We need a water tank for a robot that works on glass from level to upright, nose up. It must hold 9 litres of water with air above, in both positions.

Datum: centre plane, y forward, z up. Room: x = −170 to 170, y = −448.5 to −160, z = 118 to 248. It rests on a deck at z = 118. Upright, it leans on a stop at y = −448.5, 120 wide and 40 high, with 88 N of water. A steel band 24 wide crosses it at y = −290 and must not creep along it.

For filling, a neck at (0, −405) must rise to z = 260 into a collar of 61 bore, and take an expanding plug of 46. Underneath, three grommets for 22 holes connect the outlet at (62, −416), the return at (−15, −199) and the vent at (30, −199). The vent is an open standpipe, 16 across, that rises inside the tank to z = 227, above the water.

Mild cleaning agent, sun through the skin, vibration. 200 a year.

A closed hollow body with one neck, at 200 a year, suits rotational moulding. HDPE stands the cleaning agent and knocks.

The box is 330 × 282 × 128 outside with walls of 3.5. Inside that is 323 × 275 × 121, or 10.7 litres; rounding brings it to about 10.4, so 9 litres leave 1.4 of air. The upright corners have radii of 60 at the rear and 36 in front, and the edges 19, which lets the powder flow and keeps the wall even.

A groove across the top, 4 deep with sloping sides, keeps the band in place. The neck is 57 across, for the 61 collar. It is moulded closed and opened to 46 on a router, and the three 22 holes are drilled, so all sealing edges are cut.

That gives the neck 2 a side in the collar. Rotational moulding holds only about 1%: 0.6 on the neck's diameter, which is 0.3 a side, and 1.2 on its 115 from the band. Together they take up to 1.5, so a neck of 60, with 0.5 a side, could miss the collar by 1. The neck's top edge has a radius of 4, which keeps a flat rim 1.5 wide round the 46 opening.

The outlet lies near the rear, so it is under water both level and upright. Upright, up to about a litre below it can't be drawn. How far the walls bulge is to be tested.

CAD program (CadQuery, mm):

```python
"""Tank."""

import math
import cadquery as cq

DECK_TOP = 118
FILLER_Y = -405
NECK_D = 57  # 2 a side in the collar's bore of 61
BRACKET_SCREWS_Y = (290, 410)
TANK, TANK_TOP, TANK_WALL, NECK_TOP = (-165, 165, -448, -166), 246, 3.5, 260  # 9 l of water under 1.4 l of air
FILTER_AT = (62, -416)
SEPARATOR_AT = (-15, -199)
BREATHER_AT = (30, -199)
TANK_PORT = 22


def tank_form(grow):
    """A rounded box with a groove for its band and a neck, as it leaves the mould."""
    y, (_, side, rear, front) = -BRACKET_SCREWS_Y[0], TANK
    top = TANK_TOP + grow
    form = (
        cq.Workplane("XY", origin=(0, (rear + front) / 2, DECK_TOP - grow))
        .rect(2 * (side + grow), front - rear + 2 * grow)
        .extrude(TANK_TOP - DECK_TOP + 2 * grow)
        .edges("|Z and <Y").fillet(60 + grow)
        .edges("|Z and >Y").fillet(36 + grow)
        .faces("<Z or >Z").edges().fillet(19 + grow)  # at 18 the rounding would start just where the hollow's neck ends
    )

    # the groove's sides slope at 45 degrees and keep the wall's thickness
    low = 13 - grow * (math.sqrt(2) - 1)
    high = 27 - grow * (math.sqrt(2) + 1)
    groove = (
        cq.Workplane("YZ")
        .polyline([
            (y - low, TANK_TOP - 4 + grow),
            (y + low, TANK_TOP - 4 + grow),
            (y + high, TANK_TOP + 10 - grow),
            (y - high, TANK_TOP + 10 - grow),
        ])
        .close()
        .extrude(200, both=True)
    )

    neck = (
        cq.Workplane("XY", origin=(0, FILLER_Y, TANK_TOP - 20))
        .circle(NECK_D / 2 + grow)
        .extrude(NECK_TOP + grow - (TANK_TOP - 20))
        .faces(">Z").edges().fillet(4 + grow)
    )

    # the crease round the foot of the neck
    foot = cq.selectors.BoxSelector(
        (-30, FILLER_Y - 30, top - 2), (30, FILLER_Y + 30, top + 2), boundingbox=True
    )
    return form.cut(groove).union(neck).edges(foot).fillet(2 - grow)


plug_hole = (
    cq.Workplane("XY", origin=(0, FILLER_Y, NECK_TOP - 6))
    .circle((NECK_D - 11) / 2)  # 46, for the plug
    .extrude(6)
)
ports = (
    cq.Workplane("XY", origin=(0, 0, DECK_TOP))
    .pushPoints([FILTER_AT, SEPARATOR_AT, BREATHER_AT])
    .circle(TANK_PORT / 2)
    .extrude(6)
)

tank = tank_form(0).cut(tank_form(-TANK_WALL)).cut(plug_hole).cut(ports)

result = tank
```
